A drone carries its petrol in the open, in tanks strapped to a tray beside the engine. Datum: centre of the tank's base.

- Hold at least 10 litres.
- Fit between posts 382 mm apart, within 215 mm fore and aft and 195 mm in height.
- Three push-in fittings use rubber bushings for 16 mm holes: the outlet on the long side facing the engine, 30 mm up; the filler on one short side, 128 mm up; and a hose fitting on top, 45 mm from centre toward the outlet.
- Two 25 mm straps pass over it, 44 mm each side of centre.
- Withstand 0.1 bar while refuelling, 2.5 g when full, engine vibration, sun and rain.
- 48 a year, two per aircraft.

Petrol, weather and a closed hollow shape point to HDPE. Rotational moulding forms it without a core or a weld, and its mould is cheap enough for 48 a year; blow moulding would need a dearer tool.

The body is 360 x 200 x 185 mm with a 2.5 mm wall and holds about 11.5 litres. That leaves 11 mm to the posts on each side. Upright corners have 70 mm radii and the top and bottom edges 22 mm, so powder coats them evenly and the straps don't meet a sharp edge.

Large flat sides would bulge under refuelling pressure. Three grooves, 3.5 mm deep, run round the body at 47, 100 and 153 mm and stiffen them. The filler sits on the flat band between the upper two, where its bushing can seal. All three 16 mm holes are drilled after moulding, which keeps their edges accurate for the bushings.

CAD program (CadQuery, mm):

```python
"""Fuel tank."""

import cadquery as cq

TANK_SIZE = (360, 200, 185)
TANK_CORNER = 70
TANK_EDGE = 22
TANK_WALL = 2.5
TANK_GROOVES, GROOVE_RADIUS, GROOVE_DEPTH, GROOVE_EDGE = (47, 100, 153), 7, 3.5, 6
OUTLET_Z = 30
FILLER_Z = 128
TANK_PORT_D = 16
TOP_PORT_Y = 45
TANK_OUTLET = cq.Workplane("ZX", origin=(0, TANK_SIZE[1] / 2, OUTLET_Z))
TANK_FILLER = cq.Workplane("YZ", origin=(TANK_SIZE[0] / 2, 0, FILLER_Z))
TANK_TOP = cq.Workplane("XY", origin=(0, TOP_PORT_Y, TANK_SIZE[2]))


def tank_body(inset):
    """The tank's outside, or the room that lies so far inside it."""
    width, depth, height = TANK_SIZE
    x = width / 2 + GROOVE_RADIUS - GROOVE_DEPTH
    y = depth / 2 + GROOVE_RADIUS - GROOVE_DEPTH
    r = TANK_CORNER + GROOVE_RADIUS - GROOVE_DEPTH
    path = (
        cq.Workplane("XY")
        .moveTo(r - x, y)
        .lineTo(x - r, y)
        .tangentArcPoint((x, y - r), relative=False)
        .lineTo(x, r - y)
        .tangentArcPoint((x - r, -y), relative=False)
        .lineTo(r - x, -y)
        .tangentArcPoint((-x, r - y), relative=False)
        .lineTo(-x, y - r)
        .tangentArcPoint((r - x, y), relative=False)
        .close()
    )
    groove = (
        cq.Workplane("YZ", origin=(r - x, y, 0))
        .circle(GROOVE_RADIUS + inset)
        .sweep(path, transition="transformed")
    )
    body = (
        cq.Workplane("XY", origin=(0, 0, inset))
        .box(width - 2 * inset, depth - 2 * inset, height - 2 * inset, centered=(True, True, False))
        .edges("|Z")
        .fillet(TANK_CORNER - inset)
        .faces("|Z")
        .edges()
        .fillet(TANK_EDGE - inset)
    )
    for z in TANK_GROOVES:
        body = body.cut(groove.translate((0, 0, z)))

    def is_lip(edge):
        """A level edge where a groove meets the wall."""
        level = edge.BoundingBox().zlen < 0.1
        return level and min(abs(edge.Center().z - z) for z in TANK_GROOVES) < GROOVE_RADIUS + inset

    return body.edges().filter(is_lip).fillet(GROOVE_EDGE - inset)


outer, inner = tank_body(0), tank_body(TANK_WALL)
tank = outer.cut(inner)
for port in (TANK_OUTLET, TANK_FILLER, TANK_TOP):
    tank = tank.cut(port.circle(TANK_PORT_D / 2).extrude(-2 * TANK_WALL))

result = tank
```
